Two identical hand knobs work a car radio, one for volume and one for tuning. Datum: the shaft's front end, measuring rearward.

- Shaft: 5.96 mm diameter with a flat, 4.5 mm across, 7 mm long. The knob must come off by hand, yet not rattle.
- A bought spring ring, band 0.4 × 3 mm, free bore 8 mm, may help to grip.
- Behind it a loose trim ring, 22 mm across at its front, starts 9.8 mm back; the knob must keep it from coming off. The ring's 12 mm hub stands up to 8.5 mm from the datum.
- A sleeve, 8 mm across, ends 8.3 mm back. At the tuning knob it is fixed; at the volume knob it is the tone control's shaft and turns with the trim ring, which there has a lever, from about 25 mm diameter outward and up to 7.5 mm from the datum.
- Load: 100 N sideways, at worst at the knob's front.
- Turned with finger and thumb, also in gloves; 70 °C.
- The mould has no side slides.
- 100,000 a year.

A moulded ABS cap gives grip, spring and looks in one piece. The grip is 25 mm across, with twelve grooves 1 mm deep. They run out towards the rear and stop behind a 1.3 mm front lip, so the core draws them and the front edge stays unbroken.

The neck narrows to 22 mm to match the trim ring and ends 0.5 mm in front of it, which keeps the ring on. The inside is hollow, clears the ring's hub and leaves walls of 1.6 to 1.9 mm at the neck and about 3.4 mm at the grip, between its grooves.

The central hub has a D-shaped socket 6.5 mm deep, 0.06 mm tighter than the shaft. A 1 mm slot splits it, and the spring ring sits on an 8.6 mm seat and closes it on the shaft: no rattle, yet it pulls off. With 100 N at the front edge the socket's peak pressure is about 19 MPa, which ABS bears. The split hub as drawn does not hold, though: the shaft pushes one half outward with about 114 N, 5 mm from the slot's end, and bends it to about 50 MPa even with the ring's help, while ABS yields near 40 MPa, and near 25 MPa at 70 °C. Before it is made, the knob must change to polycarbonate and the hub grow from 9.2 to 10 mm at its root, with the seat as it is; that gives about 35 MPa, against some 45 MPa at 70 °C.

The model, in OpenSCAD:

```openscad
/*
Knob. The origin is on the axis at the knob's rear edge, with Z forward; the shaft's front end is at Z = 9.3.

FACE_Y, KNOB_Y and HUB_Y are measured rearward from the radio's front wall, SHAFT_END forward from it.
*/

$fn = 96;
eps = 0.01;

FACE_Y = -18;
WALL = 2;
KNOB_D = 25;
KNOB_H = 13;
KNOB_LIP = 1.3;
KNOB_NECK_D = 22;
KNOB_NECK_H = 5;
KNOB_GROOVES = 12;
KNOB_Y = FACE_Y - 7.2;
HUB_SEAT = [8.6, 3];  // for the spring ring on a knob's split hub
SHAFT_D = 5.96;
SHAFT_FLAT = 4.5;
SHAFT_END = 34.5;
FLAT_L = 7;
GRIP = 0.06;
HUB_Y = FLAT_L - SHAFT_END - 0.5;

r = KNOB_D / 2;
neck = KNOB_NECK_D / 2;
lip = KNOB_H - KNOB_LIP;
socket = KNOB_Y - HUB_Y;

// The section of a shaft with one flat, on top.
module flatted(d, across) {
    difference() {
        circle(d = d);
        translate([0, across]) square(d, center = true);
    }
}

// A box that narrows upward by 1 degree a side; size is at z = 0, and it starts eps below.
module tapered_box(size, h) {
    bottom = size + 2 * eps * tan(1) * [1, 1];
    top = size - 2 * h * tan(1) * [1, 1];
    translate([0, 0, -eps])
        linear_extrude(height = h + eps, scale = [top[0] / bottom[0], top[1] / bottom[1]])
            square(bottom, center = true);
}

module body() {
    fillet = 0.6;
    lean = atan(0.03 / KNOB_LIP);
    fillet_x = r - 0.03 - fillet * (1 - sin(lean)) / cos(lean);
    steps = 24;

    rotate_extrude()
        polygon(concat(
            [[neck - 1.8, 0], [neck - 0.2, 0], [neck, KNOB_NECK_H], [r - 0.15, KNOB_NECK_H], [r, lip]],
            [for (i = [0 : steps])
                let (a = lean + (90 - lean) * i / steps)
                [fillet_x + fillet * cos(a), KNOB_H - fillet + fillet * sin(a)]],
            [[0, KNOB_H], [0, KNOB_H - WALL], [neck - WALL, KNOB_H - WALL]]
        ));
}

// the grooves are 2 x 1.2 at the lip and widen towards the neck
module grooves() {
    groove_h = lip - KNOB_NECK_H;
    widening = 2 * groove_h * tan(1);
    for (i = [0 : KNOB_GROOVES - 1])
        rotate([0, 0, (i + 0.5) * 360 / KNOB_GROOVES])
            translate([r, 0, KNOB_NECK_H])
                tapered_box([2 + widening, 1.2 + widening], groove_h);
}

module hub() {
    hub_h = KNOB_H - WALL - socket;
    translate([0, 0, socket])
        cylinder(h = hub_h + eps, r1 = 4.6 - hub_h * tan(1), r2 = 4.6 + eps * tan(1));
}

// for a 6 mm shaft with a flat
module bore() {
    translate([0, 0, socket - eps])
        linear_extrude(height = FLAT_L - 0.5 + eps)
            flatted(SHAFT_D - GRIP, SHAFT_FLAT - GRIP);
}

// the hub is split, so that its ring draws it onto the shaft
module seat() {
    seat_d = HUB_SEAT[0];
    seat_h = HUB_SEAT[1];
    translate([0, 0, socket - eps])
        linear_extrude(height = seat_h + eps)
            difference() {
                circle(d = 10);
                circle(d = seat_d);
            }
}

module split() {
    translate([0, 0, socket]) tapered_box([10, 1], FLAT_L - 1);
}

module knob() {
    difference() {
        union() {
            difference() {
                body();
                grooves();
            }
            hub();
        }
        bore();
        seat();
        split();
    }
}

knob();
```
